This is the still part of an optical encoder, 30,000 a year, hung on a motor's turning hub by two 12 × 21 × 5 mm bearings. From its front face, the bearings lie at 2 to 7 and 8.5 to 13.5 mm and are bonded in. A glass disc of 33.2 mm turns at 16.1 to 17.1 mm, and a 45 mm circuit board sits at 18.5 mm on three M2 screws on a 39.6 mm circle; it is free of copper only round those screws. An LED in a 4.7 mm can with a 5.4 mm flange shines rearward through the disc, 14.5 mm from the axis. At the front a 0.3 mm spring plate holds the body from turning: its two ears take M2.5 screws on a 33 mm circle, while its middle ring, 23 mm across, and its 14 mm wide wings must flex both ways.

Bearing seats and disc room are all round, so the body is turned from 6061-T6 bar and then milled and drilled from both faces.

- The seats are 21.02 mm, which leaves 0.02 mm for adhesive. A 1.5 mm rib between them sets the bearings' distance.
- The disc runs in a recess of 35 mm, 5 mm deep, with 0.9 mm round its edge.
- The rim is cut back 1.2 mm except at three posts, so metal touches the board only where it has no copper.
- A channel 27 mm wide and 1.5 mm deep crosses the front face. The spring plate's ears rest beside it, while ring and wings hang over it and can move toward the body as well as away.
- The LED drops into a 5.5 mm counterbore 5 mm deep, whose step stops its flange. A 4.8 mm hole leads on to the disc.

The model, in OpenSCAD:

```openscad
// Encoder body.

$fn = 96;
eps = 0.01;

ENCODER_BEARING = [12, 21, 5];
PITCH = [[2, 0.4], [2.5, 0.45], [3, 0.5], [4, 0.7], [6, 1]];
DRILL_POINT = 140;
ENCODER_D = 45;
ENCODER_LONG = 18.5;
DISC_ROOM_D = 35;
DISC_ROOM_DEEP = 5;
ENCODER_RIB = 1.5;
ENCODER_RIB_D = 18;
LEAF_ROOM_WIDE = 27;
LEAF_ROOM_DEEP = 1.5;
BOARD_LIFT = 1.2;
BOARD_POST_ANGLE = 18;
RIM_CUT = 8;
TRACK_R = 14.5;
LED_ANGLE = 225;
LED_SEAT = 5;
BOND_GAP = 0.02;
BOARD_SCREW_CIRCLE = 39.6;
BOARD_SCREW_ANGLE = 30;
BOARD_TAP = [2, 5.5, 7.5];
TETHER_SCREW_CIRCLE = 33;
TETHER_TAP = [2.5, 6, 8];
CHAMFER = 0.3;

function polar(r, angle) = [r * cos(angle), r * sin(angle)];

function circle_of(d, count, first = 0) =
    [for (k = [0 : count - 1]) polar(d / 2, first + 360 * k / count)];

TETHER_SCREWS = circle_of(TETHER_SCREW_CIRCLE, 2, 90);
BOARD_SCREWS = circle_of(BOARD_SCREW_CIRCLE, 3, BOARD_SCREW_ANGLE);

// A tapped blind hole with its drill point, from z = 0 downward.
module tapped(d, thread, depth) {
    drill_r = (d - lookup(d, PITCH)) / 2;
    rotate_extrude()
        polygon([
            [0, eps], [d / 2, eps], [d / 2, -thread], [drill_r, -thread],
            [drill_r, -depth], [0, -depth - drill_r / tan(DRILL_POINT / 2)]
        ]);
}

// A slot with round ends along an arc of radius r.
module slot_arc(r, width, start, sweep) {
    n = 48;
    end = start + sweep;
    polygon(concat(
        [for (i = [0 : n]) polar(r + width / 2, start + sweep * i / n)],
        [for (i = [1 : n - 1]) polar(r, end) + polar(width / 2, end + 180 * i / n)],
        [for (i = [0 : n]) polar(r - width / 2, end - sweep * i / n)],
        [for (i = [1 : n - 1]) polar(r, start) + polar(width / 2, start + 180 + 180 * i / n)]
    ));
}

DISC_FLOOR = ENCODER_LONG - DISC_ROOM_DEEP;
RIB_AT = DISC_FLOOR - ENCODER_BEARING[2] - ENCODER_RIB;
ENCODER_SEAT = ENCODER_BEARING[1] + BOND_GAP;
ENCODER_FRONT_BORE = [
    [ENCODER_SEAT / 2 + 0.3, 0],
    [ENCODER_SEAT / 2 + 0.3, LEAF_ROOM_DEEP],
    [ENCODER_SEAT / 2, LEAF_ROOM_DEEP + 0.3],
    [ENCODER_SEAT / 2, RIB_AT],
    [ENCODER_RIB_D / 2, RIB_AT]
];
ENCODER_REAR_BORE = [
    [ENCODER_RIB_D / 2, RIB_AT + ENCODER_RIB],
    [ENCODER_SEAT / 2, RIB_AT + ENCODER_RIB],
    [ENCODER_SEAT / 2, DISC_FLOOR - 0.3],
    [ENCODER_SEAT / 2 + 0.3, DISC_FLOOR],
    [DISC_ROOM_D / 2, DISC_FLOOR],
    [DISC_ROOM_D / 2, ENCODER_LONG]
];
LED_PLACE = polar(TRACK_R, LED_ANGLE);
LED_HOLE = 4.8;
LED_SEAT_D = 5.5;
RIM_CUTS = [for (k = [0 : 2])
    [BOARD_SCREW_ANGLE + 120 * k + BOARD_POST_ANGLE, 120 - 2 * BOARD_POST_ANGLE]];  // start and sweep

module blank() {
    rotate_extrude()
        polygon(concat(ENCODER_FRONT_BORE, ENCODER_REAR_BORE, [
            [ENCODER_D / 2 - CHAMFER, ENCODER_LONG],
            [ENCODER_D / 2, ENCODER_LONG - CHAMFER],
            [ENCODER_D / 2, CHAMFER],
            [ENCODER_D / 2 - CHAMFER, 0]
        ]));
}

difference() {
    blank();

    // Only the tether's ears touch the body: its ring and wings spring freely over this channel
    cube([ENCODER_D + 1, LEAF_ROOM_WIDE, 2 * LEAF_ROOM_DEEP], center = true);

    // The board stands on three posts, where it has no copper
    translate([0, 0, ENCODER_LONG - BOARD_LIFT])
        linear_extrude(BOARD_LIFT + eps)
            for (cut = RIM_CUTS)
                slot_arc(BOARD_SCREW_CIRCLE / 2, RIM_CUT, cut[0], cut[1]);

    translate([LED_PLACE[0], LED_PLACE[1], -eps]) {
        cylinder(d = LED_HOLE, h = DISC_FLOOR + 2 * eps);
        cylinder(d = LED_SEAT_D, h = LED_SEAT + eps);
    }

    for (p = TETHER_SCREWS)
        translate(p)
            rotate([180, 0, 0])
                tapped(TETHER_TAP[0], TETHER_TAP[1], TETHER_TAP[2]);

    for (p = BOARD_SCREWS)
        translate([p[0], p[1], ENCODER_LONG])
            tapped(BOARD_TAP[0], BOARD_TAP[1], BOARD_TAP[2]);
}
```
